- Foot of a post that carries a mower's floating cover. When the cover is lifted, this part rises and a sensor below notices.
- Datum: floor of a round well in the lid; well 16.3 mm across, 11.5 mm deep, slightly wider at the top.
- A cap closes the well. Its hole is about 10.5 mm across and reaches up to 18 mm. Upward travel under the cap: 7 mm.
- A rubber mount, 15 mm across, stands at 19 mm with an M4 stud 6 mm long pointing down.
- A magnet 8 × 3 mm must lie on the well's floor at rest.
- Pull: up to 75 N, where the post's upper end lets go. Sideways: 13 N through the rubber.
- Rain reaches the well. 120,000 a year.

With 75 N on a small M4 thread and a narrow flange, I want a strong plastic: PA6-GF30, moulded, with the thread tapped afterwards. The fits are loose enough for the little that it swells in the wet.

The flange is 16 mm across and 4.5 mm thick. That leaves exactly 7 mm below the cap at 11.5 mm. Flange and stem guide the part at two heights, in the well and in the cap, so the rubber's side force cannot jam it easily.

The stem tapers from 10.3 to 9.9 mm and ends at 19 mm, which holds the rubber mount 1 mm clear of the cap.

The thread is 8 mm deep for the 6 mm stud. A wider hole continues below it, which shortens the tapping and keeps the core thick enough to cool. The magnet is glued into a pocket 8.2 mm across and 3 mm deep, flush with the underside.

The part in OpenSCAD (millimetres):

```openscad
// Plunger.

$fn = 96;

LIFT = 7;
MAGNET_H = 3;
MAGNET_SEAT = 8.2;
POST_WELL = 11.5;
POST_SEAT = 19;
POST_STUD = [4, 6];

bore = POST_STUD[0];

flange = POST_WELL - LIFT;
seat = POST_SEAT;
thread = POST_SEAT - POST_STUD[1] - 2;

// A body of revolution about z through [radius, z].
module turned(points) {
    rotate_extrude() polygon(points);
}

module plunger() {
    turned([
        [MAGNET_SEAT / 2, 0],
        [7.95, 0],
        [8, flange],
        [5.15, flange],
        [4.95, seat],
        [bore / 2, seat],
        [bore / 2, thread],
        [2.6, thread],
        [2.9, MAGNET_H],
        [MAGNET_SEAT / 2, MAGNET_H]
    ]);
}

plunger();
```
